This part carries the cooler of a bench instrument and leads air to it. Datum: the cooler's vertical axis and the top of the chassis floor, y to the rear.

- Floor: air slots within 116 x 70 mm; 3.4 mm holes at (±50, ±56), reached from below only.
- Heat sink, seated 90.7 mm up: two feet 86 mm long, from x = 44 to 59 on each side, with M3 screws from above at (±54, ±30).
- Fan, 80 x 80 x 25 mm, below that seat: 76 mm opening, M3 screws from below at (±35.75, ±35.75). It must draw through the floor only.
- Cables: a 14 mm grommet at the rear, x = 15, 44.5 mm up. Tie points 72.5 mm up: at the rear at x = -14 and 45, on the left at y = ±30.
- A circuit board begins 63 mm behind the axis.

Load: 57 N down, cooler included. It stands in dry air at 10 to 35 °C. We need 250 a year.

The fan may draw only through the floor, so the stand is a box, open below. One blank of 1.52 mm galvanised steel, laser-cut and folded, makes it without tooling, which suits 250 a year.

Front and rear walls end in feet turned outward, which take the floor screws outside the box. The side walls stop 0.8 mm above the floor, so that only the feet bear. At the corners the walls meet with 0.5 mm between them, which lets little air past; reliefs free the ends of the bends.

All screws go into clinch nuts in 4.2 mm holes, so none needs holding. At 132 mm wide, the top is flat well past the sink's feet.

Should the sink bear only at its screws, 14.3 N x 16 mm on 10.8 x 1.52 mm of sheet beside each nut gives 55 MPa.

Each cable tie loops round a 4 mm bar between two slots.

The part in CadQuery (millimetres):

```python
"""Cooler stand. A box, open below, that carries fan and sink: the fan draws its air through the floor.

z = 0 is the bench, 7.52 mm below the top of the chassis floor.
"""

import cadquery as cq


def grid(xs, ys):
    return [(x, y) for y in ys for x in xs]


def both(half, middle=0):
    return (middle - half, middle + half)


CLINCH_HOLE = 4.2
TOP = 182
DECK_T = 2.66
DECK_SEAL_GAP = 0.35
DECK_Z = TOP + DECK_SEAL_GAP
DECK_TOP = DECK_Z + DECK_T
FOOT_H = 11
FOOT_GAP = 1.2
HEAD_Z = DECK_TOP + FOOT_GAP + FOOT_H
TUBE_L = 39
BLOCK_FLOOR = 8
LOWER_T = 3.2
UPPER_T = 3.8
SINK_H = 45
SINK_SCREWS = grid(both(54), both(30))
FAN_HOLE = 76
FAN_SCREWS = grid(both(35.75), both(35.75))
BLOCK_Z = HEAD_Z - TUBE_L - BLOCK_FLOOR
SINK_TOP = BLOCK_Z - LOWER_T - UPPER_T
STAND_TOP = SINK_TOP - SINK_H
SHEET, BEND, FLOOR_Z = 1.52, 1.6, 6
STAND, STAND_FOOT, STAND_RELIEF, STAND_HEM, STAND_SCREWS = (132, 94), 15, 3.5, 0.8, grid(both(50), both(56))
CORNER_GAP, CORNER_RELIEF = 0.5, 5  # the stand's walls meet at its corners, between the bends
GROMMET_HOLE = 14
GROMMET_AT = (15, 52)
TIE_SLOT, TIE_BAR, TIE_Z, TIE_XS, TIE_YS = (2.5, 6), 4, 80, {"sensor": -14, "peltier": 45}, both(30)
FLOOR_TOP = FLOOR_Z + SHEET
ON = (True, True, False)


def stand_top_holes():
    return (
        cq.Workplane("XY", origin=(0, 0, STAND_TOP))
        .circle(FAN_HOLE / 2)
        .pushPoints(FAN_SCREWS + SINK_SCREWS)
        .circle(CLINCH_HOLE / 2)
        .extrude(-SHEET)
    )


def stand_leg_holes():
    """In x and z: the fan lead's grommet, and a bar between two slots for each cable tie."""
    slot_xs = [slot_x for x in TIE_XS.values() for slot_x in both((TIE_BAR + TIE_SLOT[0]) / 2, x)]
    return (
        cq.Workplane("XZ", origin=(0, STAND[1] / 2, 0))
        .pushPoints([GROMMET_AT])
        .circle(GROMMET_HOLE / 2)
        .pushPoints(grid(slot_xs, [TIE_Z]))
        .rect(*TIE_SLOT)
        .extrude(SHEET)
    )


def stand_side_holes():
    """In y and z: two slots for each cable tie on the left."""
    return (
        cq.Workplane("YZ", origin=(-STAND[0] / 2, 0, 0))
        .pushPoints(grid(TIE_YS, both((TIE_BAR + TIE_SLOT[0]) / 2, TIE_Z)))
        .rect(TIE_SLOT[1], TIE_SLOT[0])
        .extrude(SHEET)
    )


foot, top, hem, toe = FLOOR_TOP + SHEET / 2, STAND_TOP - SHEET / 2, FLOOR_TOP + STAND_HEM, STAND[1] / 2 + STAND_FOOT
side, leg = ((size - SHEET) / 2 for size in STAND)
leg_in, leg_out = leg - SHEET / 2, leg + SHEET / 2

# top, legs and feet: the inner bends, then the outer ones
legs = (
    cq.Workplane("YZ")
    .polyline([
        (-toe, FLOOR_TOP),
        (-leg_in, FLOOR_TOP),
        (-leg_in, STAND_TOP - SHEET),
        (leg_in, STAND_TOP - SHEET),
        (leg_in, FLOOR_TOP),
        (toe, FLOOR_TOP),
        (toe, FLOOR_TOP + SHEET),
        (leg_out, FLOOR_TOP + SHEET),
        (leg_out, STAND_TOP),
        (-leg_out, STAND_TOP),
        (-leg_out, FLOOR_TOP + SHEET),
        (-toe, FLOOR_TOP + SHEET),
    ])
    .close()
    .extrude(STAND[0] / 2 - STAND_RELIEF, both=True)
)
legs = (
    legs.edges("|X")
    .filter(lambda e: abs(e.Center().y) < toe - SHEET and foot < e.Center().z < top)
    .fillet(BEND)
)
legs = (
    legs.edges("|X")
    .filter(lambda e: abs(e.Center().y) < toe - SHEET and not foot < e.Center().z < top)
    .fillet(BEND + SHEET)
)

# top and sides
side_length = STAND[1] - 2 * STAND_RELIEF
sides = (
    cq.Workplane("XY", origin=(0, 0, hem))
    .box(STAND[0], side_length, STAND_TOP - hem, centered=ON)
    .edges("|Y and >Z")
    .fillet(BEND + SHEET)
    .cut(
        cq.Workplane("XY", origin=(0, 0, hem))
        .box(STAND[0] - 2 * SHEET, side_length, STAND_TOP - SHEET - hem, centered=ON)
        .edges("|Y and >Z")
        .fillet(BEND)
    )
)

leg_walls = (
    cq.Workplane("XY")
    .pushPoints([(0, y, FLOOR_TOP + CORNER_RELIEF) for y in both(leg)])
    .box(STAND[0], SHEET, STAND_TOP - FLOOR_TOP - 2 * CORNER_RELIEF, centered=ON)
)
side_walls = (
    cq.Workplane("XY")
    .pushPoints([(x, 0, hem) for x in both(side)])
    .box(SHEET, STAND[1] - 2 * (SHEET + CORNER_GAP), STAND_TOP - hem - CORNER_RELIEF, centered=ON)
)
screw_holes = (
    cq.Workplane("XY", origin=(0, 0, FLOOR_TOP))
    .pushPoints(STAND_SCREWS)
    .circle(CLINCH_HOLE / 2)
    .extrude(SHEET)
)

stand = (
    legs.union(sides)
    .union(leg_walls)
    .union(side_walls)
    .cut(stand_top_holes())
    .cut(screw_holes)
    .cut(stand_leg_holes())
    .cut(stand_side_holes())
)

result = stand
```
